- Underside cover of a robot's forearm; a UV-C tube hangs below it.
- Datum: the cover's rear end, on the underside of two spines' flanges; x forward, z up.
- A hatch continues the shape rearward, 1 mm behind x 0.
- Upper cover, to x 201: lower edge at z 34.5, 91 wide inside. This part must close that joint from within.
- Tip cover, from x 202 to 464: lower edge at z 5.5, inside width falling from about 93 to 77.
- Screws of 2.9 from below: x 49, y ±19, into the spines; x 164, y ±35, beside the spines into blocks of the upper cover, whose feet lie at z 0; x 369, y ±16, through the spines into a block of the tip cover.
- Lamp lugs beneath: leads at x 22 and 422, each with a 5.7 mm peg 10 to either side.
- Load: the tube and its lugs, about 0.1 kg.
- UV-C at close range. 48 a year.

A long, shallow tray with a narrower front end: vacuum forming in 2.5 mm ASA does it in one pull, with 3° of draft and 6 mm edges. ASA bears the lamp's light better than ABS, but not for good: UV-C yellows its surface and makes it brittle. Look for cracks round the lugs at each change of tube, and renew a cracked cover.

The rear part is 90 wide at its rim and rises to z 38.5. It tucks 4 inside the upper cover, with 0.5 on each side, so the joint is closed without a lip. From x 202 a tongue, 76 wide at the tool's rim line, runs on to x 440. It is routed down to z 7.5, which puts its edge 2 above the tip cover's and keeps the space above free. It doesn't close that joint: the tongue is 73 wide there, so 10 stay open on each side at x 202, 3 at x 440, and about 24 ahead of its end.

The floor lies flat against the spines and the upper cover's blocks, so the screws clamp it without spacers. Their holes are 3.2. Each lug gets a 10 mm hole for its lead and two of 6 for its pegs. The hatch can be formed on the same tool, which keeps the two surfaces in line.

The part in CadQuery (millimetres):

```python
"""Forearm bottom. x and z are measured from the arm's shoulder axis, with the forearm right out; the brief's datum lies at x 656, z -67.5."""

import math
import cadquery as cq

WALL = 2.5  # vacuum-formed covers; all are ASA, which bears the lamps' light better than ABS
DRAFT = 3
REACH = 3000
FORE_X = (413, 857)
BELLY_X, BELLY_SEAM, BELLY_Y, BELLY_Z, TONGUE_Y, TONGUE_RIM = (430, 1096), (655, 656), 45, (-70, -29), 38, -60
TIP_X = (858, 1123)
LAMP_GAP = 386
LOW_LAMP_X = 878
LEAD_AT = 7
LEAD_D = 10
PEG_HOLE = 6
PEG_PITCH = 20
FORE_BLOCKS = (505, 820)
FORE_BLOCK_Y = 35
BELLY_SCREWS = ((630, 705), 19)
TIP_BLOCK = (1025, 16)


def lump(radius, inset, a, b, half):
    """A drafted tub between a and b, half wide at its rim, with round edges. inset shrinks it all round but at the rim."""
    keel, rim = BELLY_Z
    shrink = inset / math.cos(math.radians(DRAFT))
    return (
        cq.Workplane(cq.Plane(origin=((a + b) / 2, 0, rim), xDir=(1, 0, 0), normal=(0, 0, -1)))
        .rect(b - a - 2 * shrink, 2 * (half - shrink))
        .extrude(rim - keel - inset, taper=DRAFT)
        .edges("not >Z")
        .fillet(radius - inset)
    )


def belly_skin(inset):
    main = lump(6, inset, BELLY_X[0] - 20, FORE_X[1], BELLY_Y)
    tongue = lump(6, inset, FORE_X[1] - 60, BELLY_X[1] + 1, TONGUE_Y)
    return main.union(tongue)


def pm(v):
    return -v, v


def lead_ends(middle):
    return [middle + way * (LAMP_GAP / 2 + LEAD_AT) for way in (-1, 1)]


BELLY_SCREW_AT = [(x, y) for x in BELLY_SCREWS[0] for y in pm(BELLY_SCREWS[1])]
FORE_BLOCK_AT = [(x, y) for x in FORE_BLOCKS for y in pm(FORE_BLOCK_Y)]
TIP_SCREW_AT = [(TIP_BLOCK[0], y) for y in pm(TIP_BLOCK[1])]
BELLY_SEATS = [at for at in BELLY_SCREW_AT + FORE_BLOCK_AT + TIP_SCREW_AT if at[0] > BELLY_SEAM[0]]
LEADS = [(x, 0) for x in lead_ends(LOW_LAMP_X)]
PEGS = [(x, y) for x in lead_ends(LOW_LAMP_X) for y in pm(PEG_PITCH / 2)]

# A cover: its skin, hollowed to one wall and trimmed.
beyond_seam = cq.Workplane("XY", origin=(BELLY_SEAM[1], 0, -REACH / 2)).box(REACH, REACH, REACH, centered=(False, True, False))
above_tongue = cq.Workplane("XY", origin=(TIP_X[0], 0, TONGUE_RIM)).box(REACH, REACH, -TONGUE_RIM, centered=(False, True, False))
part = belly_skin(0).cut(belly_skin(WALL)).intersect(beyond_seam).cut(above_tongue)

floor = cq.Workplane("XY", origin=(0, 0, BELLY_Z[0]))
for d, points in ((3.2, BELLY_SEATS), (LEAD_D, LEADS), (PEG_HOLE, PEGS)):
    part = part.cut(floor.pushPoints(points).circle(d / 2).extrude(WALL))

result = part
```
